When the breaker's latch lets go, a spring turns the pole shaft and pulls all three poles open. Design the lever through which that spring acts.

It sits fast on the shaft, which is 20 mm mild steel bar. An 8 mm pin, parallel to the shaft and 22 mm from its axis, stands out to one side and takes the spring's hook. The spring is 19 mm in diameter, so its centre line runs 10 mm from the lever's near face.

The spring pulls with 140 N when the breaker is open and 300 N when it is closed. The shaft swings 55°: the lever goes from 28° ahead of straight down to 27° behind it. The case's wall stands 21 mm behind the shaft's axis. In line with the spring, a 4 mm wide rib on the wall comes forward to 15 mm behind the axis. The spring's hook is of 2.8 mm wire and lies in a neck of the pin, 4.8 mm across.

Expect 8,000 operations, indoors. One per breaker, 20,000 a year.

The spring pulls beside the lever, not in line with it, so the pin tries to tilt in its hole. That sets the thickness. In 6 mm plate the moment about the plate's middle is 300 × 13 = 3,900 N·mm. The peak pressure in the hole is 6 × 3,900 / (8 × 6²) + 300 / (8 × 6) = 87 MPa. In 4 mm plate it would be about 178 MPa, too near the 235 MPa at which mild steel yields.

I keep to S235 because the lever is welded to a mild steel shaft. It is blanked, the pin's hole is reamed to 7.98 mm for a press fit, and zinc plating follows the welding.

The hub is 33 mm across. Round the 20.1 mm shaft hole that leaves a ring over 6 mm wide for the weld. The eye has a 7.5 mm radius, which leaves 3.5 mm round the pin. Swung fully back, the lever reaches 17.6 mm behind the axis and clears the wall.

The spring's hook needs a notch in the rib. The pin's axis then lies 10.1 mm behind the shaft's, and the hook reaches 2.4 + 2.8 mm further, to 15.3 mm: 0.3 mm into a rib of full height. The pin's place and swing are given, so I ask the case's designer to cut the rib back by 2 mm where the hook passes, over a length of 20 mm centred 19.5 mm below the shaft's axis. The rib then stands 17 mm behind the axis there, and the hook clears it by 1.7 mm. The model shows only the lever.

The model, in FreeCAD:

```python
"""Opening lever."""

import math
import FreeCAD as App
import Part
from FreeCAD import Vector

O = Vector(0, 0, 0)


def polar(centre, radius, angle):
    return centre + Vector(radius * math.cos(math.radians(angle)), radius * math.sin(math.radians(angle)), 0)


LINK_T = 6
PIN_D = 8
DOWEL_FIT = 0.02  # dowels are pressed into holes reamed this much under size
DOWEL_HOLE = PIN_D - DOWEL_FIT
SHAFT_D = 20
CRANK_R = 22  # from the shaft's axis to the pin's


def lever_outline(a, ra, b, rb):
    """Tangents round two circles (centre, radius), anticlockwise; b lies along +x from a."""
    normal = math.degrees(math.acos((ra - rb) / a.distanceToPoint(b)))
    a_top, a_bottom = polar(a, ra, normal), polar(a, ra, -normal)
    b_top, b_bottom = polar(b, rb, normal), polar(b, rb, -normal)
    return Part.Face(Part.Wire([
        Part.Arc(a_top, polar(a, ra, 180), a_bottom).toShape(),
        Part.LineSegment(a_bottom, b_bottom).toShape(),
        Part.Arc(b_bottom, polar(b, rb, 0), b_top).toShape(),
        Part.LineSegment(b_top, a_top).toShape(),
    ]))


hole = DOWEL_HOLE
hub = 16.5
thickness = LINK_T
crank_pin = Vector(CRANK_R, 0, 0)

lever = lever_outline(O, hub, crank_pin, 7.5).extrude(Vector(0, 0, thickness))
lever = lever.cut(Part.makeCylinder((SHAFT_D + 0.1) / 2, thickness + 2, O - Vector(0, 0, 1)))
lever = lever.cut(Part.makeCylinder(hole / 2, thickness + 2, crank_pin - Vector(0, 0, 1)))

result = lever
Part.show(result)
```
